A humanoid robot's head has a front half with the face and a removable back half. Design the back half. Datum: the head's centre.

- The front half ends in a flat joint 18 mm ahead of the datum. There it is about 164 mm wide and its crown is 134 mm up. It has four bosses for tapping screws, at 70 mm each side, height 70, and 38 mm each side, height 112. It has no other fixing, so the back half carries it.
- Inside, a metal deck and two posts on it end in faces 45 mm behind the datum, with M3 threads at 18 mm each side, heights 32.5 and 72. They carry the head's covers.
- The neck's pitch drive is 48 mm in diameter. Its axis lies 40 mm ahead of the datum and 15 mm below it; the collar's rim lies 118 mm below the datum. The head nods 30° both ways about that axis and must not touch the collar.
- The back half comes off with a screwdriver from behind, to reach the camera's plug.
- Painted, to match the front. 50 a year, without moulds.

Fifty painted covers a year with no mould means printing: PA12 with a 2.5 mm wall, sanded and painted.

The skin continues the front half's sections and closes 78 mm behind the centre. Shallow domes form the ears. The lower edge runs just below the centre and rises slightly toward the back, so the nape stays open and the head can nod.

Eight screws go in from behind. Four M3 screws hold the shell to the deck and its posts, which take its weight. Four tapping screws pull the joint with the front half together and carry that half, so hold the face when the back half comes off. Each sits in a counterbore inside a boss of 9 mm diameter, so the heads lie deep and the bosses reach in to the metal or to the joint.

Near the crown and the sides the skin runs almost along the screw's direction. A counterbore would leave a thin sharp lip there. I open those four mouths outward as notches of the same width, so that the edge prints cleanly and doesn't chip.

The model, in CadQuery:

```python
"""Head back."""

import math
import cadquery as cq

WALL = 2.5
INSET = 1.3
SEAM = 0.3
CLEAR, SINK = 3.4, 6


def polar(radius, degrees):
    return radius * math.cos(math.radians(degrees)), radius * math.sin(math.radians(degrees))


HEAD_ROWS = ((-127, -16, 16, -122, -88, 2.2), (-116, -36, 36, -130, -55, 2.2), (-86, -57, 57, -134, 0, 2.2), (-48, -73, 73, -135, 48, 2.3),
             (-9, -80, 80, -136, 70, 2.3), (42, -82, 82, -135, 78, 2.3), (78, -78, 78, -126, 70, 2.3), (106, -61, 61, -104, 48, 2.2),
             (124, -39, 39, -77, 20, 2.1), (134, -10, 10, -41, -16, 2))
EAR = ((38, 8, 22), 44)
EAR_CREST = ((48, -4, 38), 36)
FAR = 400


def pegs(points, d, y0, y1):
    """Cylinders along y at the points (x, z)."""
    return cq.Workplane("XZ", origin=(0, y0, 0)).pushPoints(points).circle(d / 2).extrude(y0 - y1)


def smooth(rows, count):
    """Rows at even steps, on curves that pass through the given ones without overshoot."""
    steps = [math.hypot(b[0] - a[0], max(abs(v - u) for u, v in zip(a[1:5], b[1:5]))) for a, b in zip(rows, rows[1:])]
    rates = [[(v - u) / h for u, v in zip(a, b)] for a, b, h in zip(rows, rows[1:], steps)]
    slopes = [rates[0], *([2 * p * q / (p + q) if p * q > 0 else 0 for p, q in zip(a, b)] for a, b in zip(rates, rates[1:])), rates[-1]]
    starts, out = [0], []
    for step in steps:
        starts.append(starts[-1] + step)
    for i in range(count):
        s = i * starts[-1] / (count - 1)
        k = max(j for j in range(len(steps)) if starts[j] <= s)
        h = steps[k]
        t = (s - starts[k]) / h
        out.append([(1 + 2 * t) * (1 - t) ** 2 * a + t * (1 - t) ** 2 * h * p + t * t * (3 - 2 * t) * b + t * t * (t - 1) * h * q
                    for a, b, p, q in zip(rows[k], rows[k + 1], slopes[k], slopes[k + 1])])
    return out


def oval(z, x0, x1, y0, y1, fullness):
    """A section: fullness 2 is an ellipse, 4 nearly a rectangle."""
    points = []
    for k in range(24):
        c, s = polar(1, 15 * (k + 4))
        r = (abs(c) ** fullness + abs(s) ** fullness) ** (-1 / fullness)
        points.append(cq.Vector((x0 + x1 + (x1 - x0) * r * c) / 2, (y0 + y1 + (y1 - y0) * r * s) / 2, z))
    return cq.Wire.assembleEdges([cq.Edge.makeSpline(points, periodic=True, parameters=list(range(25)))])


def skin(rows, depth=0):
    """The solid through rows (z, x0, x1, y0, y1, fullness), or what lies deeper than depth under its surface."""
    rows = smooth(rows, 2 * len(rows) + 2)
    sections = []
    for k, row in enumerate(rows):
        before, after = rows[max(k - 1, 0)], rows[min(k + 1, len(rows) - 1)]
        leans = [math.atan2((after[i] - before[i]) * (-1) ** i, after[0] - before[0]) for i in range(1, 5)]
        rise = depth * math.sin(sum(leans) / 4)
        if k in (0, len(rows) - 1):
            rise = depth if k == 0 else -depth
        sides = [row[i] - (-1) ** i * (depth - rise * math.sin(a)) / math.cos(a) for i, a in enumerate(leans, 1)]
        sections.append(oval(row[0] + rise, *sides, row[5]))
    return cq.Workplane(obj=cq.Solid.makeLoft(sections))


HEAD_DECK_Z = (29, 36)
HEAD_SHELL_SCREWS = [(x, z) for x in (-18, 18) for z in (sum(HEAD_DECK_Z) / 2, 72)]
HEAD_SEAM = -18
HEAD_SEAM_SCREWS = [(-70, 70), (70, 70), (-38, 112), (38, 112)]
HEAD_LIPS = ((70, 70, 16, 12), (38, 112, 14, 58))


def ball(centre, radius):
    """A sphere with its seam towards the middle of the head."""
    inward = (-1 if centre[0] > 0 else 1, 0, 0)
    return cq.Workplane(cq.Plane(centre, inward, (0, 0, 1))).sphere(radius)


def head_shell():
    shell = skin(HEAD_ROWS)
    for (x, y, z), radius in (EAR, EAR_CREST):
        for side in (1, -1):
            shell = shell.union(ball((side * x, y, z), radius))
    # jaw line
    jaw = (
        cq.Workplane("YZ", origin=(-FAR, 0, 0))
        .polyline([(-108, -135), (-34, -56), (-26, -16), (120, 0), (120, -135)])
        .close()
        .extrude(2 * FAR)
        .edges(cq.selectors.NearestToPointSelector((0, -34, -56)))
        .fillet(30)
        .edges(cq.selectors.NearestToPointSelector((0, -26, -16)))
        .fillet(14)
    )
    return shell.cut(skin(HEAD_ROWS, WALL)).cut(jaw)


back = (
    cq.Workplane("XY")
    .box(2 * FAR, FAR, 2 * FAR, centered=(True, False, True))
    .translate((0, HEAD_SEAM + SEAM / 2, 0))
)
shell = head_shell().intersect(back)

# screw bosses, which end at the solid core
core = skin(HEAD_ROWS, INSET)
fixings = ((HEAD_SHELL_SCREWS, 45), (HEAD_SEAM_SCREWS, HEAD_SEAM))
for points, y in fixings:
    shell = shell.union(core.intersect(pegs(points, SINK + 3, y, FAR)))
for points, y in fixings:
    shell = shell.cut(pegs(points, CLEAR, y, y + WALL)).cut(pegs(points, SINK, y + WALL, FAR))

# Opens the mouth of each counterbore outward, as a notch of its own width.
for x, z, y, way in HEAD_LIPS:
    u, v = polar(SINK, way)
    for side in (1, -1):
        notch = (
            cq.Workplane("XZ", origin=(0, y, 0))
            .pushPoints([(side * (x + u / 2), z + v / 2)])
            .slot2D(2 * SINK, SINK, side * way)
            .extrude(y - FAR)
        )
        shell = shell.cut(notch)

result = shell
```
